The gear case of a spindle sander is closed from below by a pan that holds 1.6 litres of oil, its surface 13 mm under the joint, and carries the drive shaft; 1,500 are needed a year. From the spindle axis and the joint, the head's opening is 138 × 214 mm, 105 mm of it forward, with 6 mm dowels 81 mm right and 32 mm back, and opposite; the shaft runs in two 6005 bearings whose top is 63 mm down, under a 25 × 40 × 7 mm lip seal. A 12 mm guide pin, 54 mm forward, ends 64.5 mm down and pushes sideways with 200 N, a gear wheel dips to 53 mm, a tube of 54.93 mm bore with its end 91 mm down must be centred on the shaft, and an oil glass and a drain plug must be within reach of the door on the right. The head has threads for eight M6 screws, 40 mm to either side at 117 mm forward, and 81 mm to either side at 65 mm forward, level with the axis and 65 mm back; two M6 bolts pass through it 55 mm to either side, 121 mm back.

A tub with bosses on its floor is a casting. A356 in a gravity die keeps it light and tight, and 1,500 a year wouldn't pay for a pressure die. Walls are 5 mm with 2 degrees of draft.

It is 76 mm deep without its lower boss. Oil stands 58 mm high, and 138 × 214 × 58 mm is 1.7 litres, less draft and bosses. The wheel clears the floor by 18 mm.

One boss holds everything on the shaft's axis. The seal sits above the bearings and keeps the oil off them; the bearings go in from below against a shoulder, and a ring holds them. Outside, a 55 mm spigot, 11 mm long, takes the tube. Seal seat, joint and dowel holes are cut together, and the dowel holes then locate the pan for the bearing seat and the spigot.

The guide pin stands in a 12.03 mm socket, where 200 N on 12 × 11 mm is 1.5 MPa. A 7 mm flange takes ten M6 screws outside the wall.

CAD program (FreeCAD, mm):

```python
"""Oil pan.

Heights are from the floor under the machine: the pan's joint face is z = 658, with a 1 mm gasket over it.
The spindle axis is x = y = 0; the front is -y, the right +x.
"""

import FreeCAD as App
import Part
from FreeCAD import Vector
from math import radians, sin, tan

DRAFT = 1  # degrees, castings and mouldings
SLOPE = tan(radians(DRAFT))
CAST_R = 3
DIE_R = 2
DIE_STOCK = 2
SIDES = (1, -1)
CLEAR = {4: 4.5, 5: 5.5, 6: 6.6, 8: 9, 10: 11}  # screw: clearance hole
DRILL_POINT = 0.3  # its length, in diameters
UP = Vector(0, 0, 1)
DOWN = Vector(0, 0, -1)
RIGHT = Vector(1, 0, 0)
LEFT = Vector(-1, 0, 0)
BASE_H = 59
CAB_X, CAB_Y, CAB_H = 186, 183, 599  # half width, half depth, height of the cabinet under the head
SEAM_Z = BASE_H + CAB_H + 1
GASKET_GAP = 1
PAN_H, PAN_WALL, PAN_FLANGE, PAN_FLANGE_T = 76, 5, 15, 7
PAN_X, PAN_FRONT, PAN_BACK, PAN_R, PAN_FOOT_R = 74, -110, 114, 22, 12
PAN_Z = SEAM_Z - GASKET_GAP - PAN_H
PAN_SCREWS = [(sx * x, y) for sx in SIDES for x, y in ((40, -117), (81, -65), (81, 0), (81, 65))]
PAN_BOLTS = [(sx * 55, 121) for sx in SIDES]  # these pass through the head, to nuts on top of it
PAN_DOWELS = [(81, 32), (-81, -32)]
DOWEL_D = 6
DRAIN, DRAIN_Z, DRAIN_BOSS_D = (60, 20), PAN_Z - 12, 19
SIGHT, SIGHT_PAD, SIGHT_SEAT_D, SIGHT_THREAD_L = (PAN_X + PAN_FLANGE + 4, -32, 645), 26, 24, 12  # at the level of 1.6 litres
PAN_TOP, PAN_BOSS_Z, PAN_BOSS_D, PAN_CORED_D, PLUG_THREAD_L = PAN_Z + PAN_H, PAN_Z - 26, 61, 34, 11
PAN_SPIGOT_D, PAN_SPIGOT_L = 55, 11  # carries the tube that is centred on the shaft
STUB_BEARING_Z, SEAL_Z = 571, 599
STUB_BEARING_D, STUB_BEARING_W, SEAL_D, SEAL_W = 47, 12, 40, 7  # 6005 and a 25 x 40 x 7 lip seal
SEAL_LEDGE_D = 36
STUB_BEARING_TOP = STUB_BEARING_Z + 2 * STUB_BEARING_W
BORE_GROOVE_D = 49.5
BORE_GROOVE_W = 1.85
GUIDE_Y = -54
GUIDE_D = 12
GUIDE_FOOT_D, GUIDE_SOCKET_D, GUIDE_SOCKET_DEPTH = 23, 12.03, 14  # the boss in the oil pan
FINE_PITCH = 1.5


def outline(points):
    """A closed wire in the XY plane; a third number rounds that corner."""
    corners = []
    for k, (u, v, *radius) in enumerate(points):
        corner = Vector(u, v, 0)
        if radius and radius[0] > 0:
            r = radius[0]
            before = (Vector(*points[k - 1][:2], 0) - corner).normalize()
            after = (Vector(*points[(k + 1) % len(points)][:2], 0) - corner).normalize()
            half = before.getAngle(after) / 2
            middle = (before + after).normalize()
            corners.append((corner + before * (r / tan(half)),
                            corner + middle * (r / sin(half) - r),
                            corner + after * (r / tan(half))))
        else:
            corners.append((corner,))
    edges = []
    for k, corner in enumerate(corners):
        edges.append(Part.LineSegment(corners[k - 1][-1], corner[0]).toShape())
        if len(corner) == 3:
            edges.append(Part.Arc(*corner).toShape())
    return Part.Wire(edges)


def inset(plan, by):
    """The same oblong plan (x0, x1, y0, y1, corner radius) moved inward."""
    x0, x1, y0, y1, radius = plan
    return x0 + by, x1 - by, y0 + by, y1 - by, radius - by


def oblong(u0, u1, v0, v1, radius=0):
    return [(u0, v0, radius), (u1, v0, radius), (u1, v1, radius), (u0, v1, radius)]


def level(plan, z):
    return outline(oblong(*plan)).translated(Vector(0, 0, z))


def turned(profile):
    """Revolves (diameter, z) points about the z axis."""
    face = Part.Face(outline([(d / 2, *rest) for d, *rest in profile]))
    return face.rotated(Vector(0, 0, 0), Vector(1, 0, 0), 90).revolve(Vector(0, 0, 0), Vector(0, 0, 1), 360)


def placed(shape, place, way):
    """Moves a shape that stands on the origin to a place, to run up or down from there."""
    turn = App.Rotation(Vector(0, 1, 0), 180 if way == DOWN else 0)
    return shape.transformed(App.Placement(Vector(*place), turn).toMatrix())


def cast_boss(diameter, place, way, length, root=0, rounding=1, draft=3):
    """A drafted boss with a rounded end; root is its fillet to a flat wall."""
    spread, tip = diameter + 2 * root + 1, diameter - 2 * length * tan(radians(draft))
    foot = [(0, -1), (spread, -1), (spread, 0)] if root else [(0, 0)]
    boss = turned([*foot, (diameter, 0, root), (tip, length, rounding), (0, length)])
    return placed(boss, place, way)


def blended(body, added, radius):
    """Adds a body, and rounds the edges that this makes."""
    joined = body.fuse(added).removeSplitter()
    old = Part.makeCompound(body.Edges + added.Edges)
    made = []
    for edge in joined.Edges:
        middle = Part.Vertex(edge.valueAt((edge.FirstParameter + edge.LastParameter) / 2))
        if middle.distToShape(old)[0] > 0.001:
            made.append(edge)
    return joined.makeFillet(radius, made)


def holes(diameter, places, way, depth):
    return [Part.makeCylinder(diameter / 2, depth, Vector(*place), way) for place in places]


def drilled_hole(diameter, place, way, depth):
    """A hole that ends in the drill's point."""
    drill = turned([(0, 0), (diameter, 0), (diameter, depth), (0, depth + DRILL_POINT * diameter)])
    return placed(drill, place, way)


def on(z, points):
    return [(x, y, z) for x, y in points]


def tapered(plan, z0, z1, lean, rounding=0):
    """A body with that plan at z1 and so many degrees of draft: a positive lean widens it toward z0."""
    body = Part.makeLoft([level(inset(plan, -lean * SLOPE * abs(z1 - z0)), z0), level(plan, z1)], True, True)
    if rounding:
        body = body.makeFillet(rounding, [e for e in body.Edges if abs(e.CenterOfMass.z - z1) < 0.01])
    return body


LANTERN_TOP = PAN_BOSS_Z + PAN_SPIGOT_L
PAN_PLAN = (-PAN_X, PAN_X, PAN_FRONT, PAN_BACK, PAN_R)


def pan_tub(wall):
    """The pan's outside, without its flange; with a wall, the room in it."""
    lean = 2 * SLOPE * PAN_H
    bottom = PAN_Z + wall
    body = Part.makeLoft([level(inset(PAN_PLAN, wall + lean), bottom),
                          level(inset(PAN_PLAN, wall), PAN_TOP + DIE_STOCK)], True, True)
    return body.makeFillet(PAN_FOOT_R - wall, [e for e in body.Edges if abs(e.CenterOfMass.z - bottom) < 0.01])


def oil_pan_casting():
    """Parted at the joint face; the bosses of bearing and guide pin are cored from the inside."""
    floor, boss_top, under_flange = PAN_Z + PAN_WALL, SEAL_Z + SEAL_W, PAN_TOP - PAN_FLANGE_T
    x, y, z, half = *SIGHT, SIGHT_PAD / 2
    pan = pan_tub(0)
    pan = blended(pan, tapered(inset(PAN_PLAN, -PAN_FLANGE), under_flange, PAN_TOP + DIE_STOCK, -2), 1.5)
    pad = tapered((PAN_X - 2 * PAN_WALL, x + 1.5, y - half, y + half, 2.5), PAN_TOP + DIE_STOCK, z - half, 2, 1)  # of the sight glass
    pan = blended(pan, pad, 1.4)
    drain_boss = cast_boss(DRAIN_BOSS_D, (*DRAIN, PAN_Z + PAN_FOOT_R), DOWN, PAN_Z + PAN_FOOT_R - DRAIN_Z + DIE_STOCK)
    pan = blended(pan, drain_boss, DIE_R)
    pan = pan.cut(pan_tub(PAN_WALL))
    pan = pan.fuse(cast_boss(PAN_BOSS_D, (0, 0, floor), UP, boss_top - floor, CAST_R)).removeSplitter()
    pan = pan.fuse(cast_boss(PAN_BOSS_D, (0, 0, PAN_Z), DOWN, PAN_Z - PAN_BOSS_Z + DIE_STOCK, CAST_R)).removeSplitter()
    pan = pan.cut(cast_boss(PAN_CORED_D, (0, 0, boss_top), DOWN, boss_top - floor, rounding=DIE_R))
    pan = pan.fuse(cast_boss(GUIDE_FOOT_D, (0, GUIDE_Y, floor), UP, boss_top - floor, DIE_R)).removeSplitter()
    return pan.cut(cast_boss(GUIDE_D - 3, (0, GUIDE_Y, boss_top), DOWN, GUIDE_SOCKET_DEPTH, rounding=DIE_R))


ring_z, shoulder, boss_top = STUB_BEARING_Z - BORE_GROOVE_W, STUB_BEARING_TOP, SEAL_Z + SEAL_W
pan = oil_pan_casting()
pan = pan.common(Part.makeBox(2 * CAB_X, 2 * CAB_Y, PAN_TOP - PAN_BOSS_Z, Vector(-CAB_X, -CAB_Y, PAN_BOSS_Z)))

cuts = [
    *holes(DRAIN_BOSS_D, [(*DRAIN, DRAIN_Z)], DOWN, DIE_STOCK),
    turned(oblong(PAN_SPIGOT_D, PAN_BOSS_D, PAN_BOSS_Z, LANTERN_TOP)),
    # seats of the two 6005 bearings, their retaining ring and the lip seal
    turned([(0, PAN_BOSS_Z), (STUB_BEARING_D + 1, PAN_BOSS_Z), (STUB_BEARING_D, PAN_BOSS_Z + 0.5), (STUB_BEARING_D, ring_z), (BORE_GROOVE_D, ring_z),
            (BORE_GROOVE_D, STUB_BEARING_Z), (STUB_BEARING_D, STUB_BEARING_Z), (STUB_BEARING_D, shoulder), (SEAL_LEDGE_D, shoulder),
            (SEAL_LEDGE_D, SEAL_Z), (SEAL_D, SEAL_Z), (SEAL_D, boss_top - 0.5), (SEAL_D + 1, boss_top), (0, boss_top)]),
    *holes(10, [(*DRAIN, DRAIN_Z)], UP, PLUG_THREAD_L),
    *holes(9, [(*DRAIN, DRAIN_Z)], UP, PAN_Z + 2 * PAN_WALL - DRAIN_Z),
    *holes(SIGHT_SEAT_D, [SIGHT], RIGHT, PAN_WALL),
    *holes(16, [SIGHT], LEFT, SIGHT_THREAD_L),
    *holes(16 - FINE_PITCH, [SIGHT], LEFT, SIGHT[0] - PAN_X + 2 * PAN_WALL),
    *holes(GUIDE_SOCKET_D, [(0, GUIDE_Y, boss_top)], DOWN, GUIDE_SOCKET_DEPTH),
    drilled_hole(GUIDE_D - 0.2, (0, GUIDE_Y, boss_top), DOWN, GUIDE_SOCKET_DEPTH + 1),
    *holes(CLEAR[6], on(PAN_TOP, PAN_SCREWS + PAN_BOLTS), DOWN, PAN_FLANGE_T),
    *holes(DOWEL_D + 0.02, on(PAN_TOP, PAN_DOWELS), DOWN, PAN_FLANGE_T),
]
for tool in cuts:
    pan = pan.cut(tool)

result = pan.removeSplitter()
Part.show(result)
```
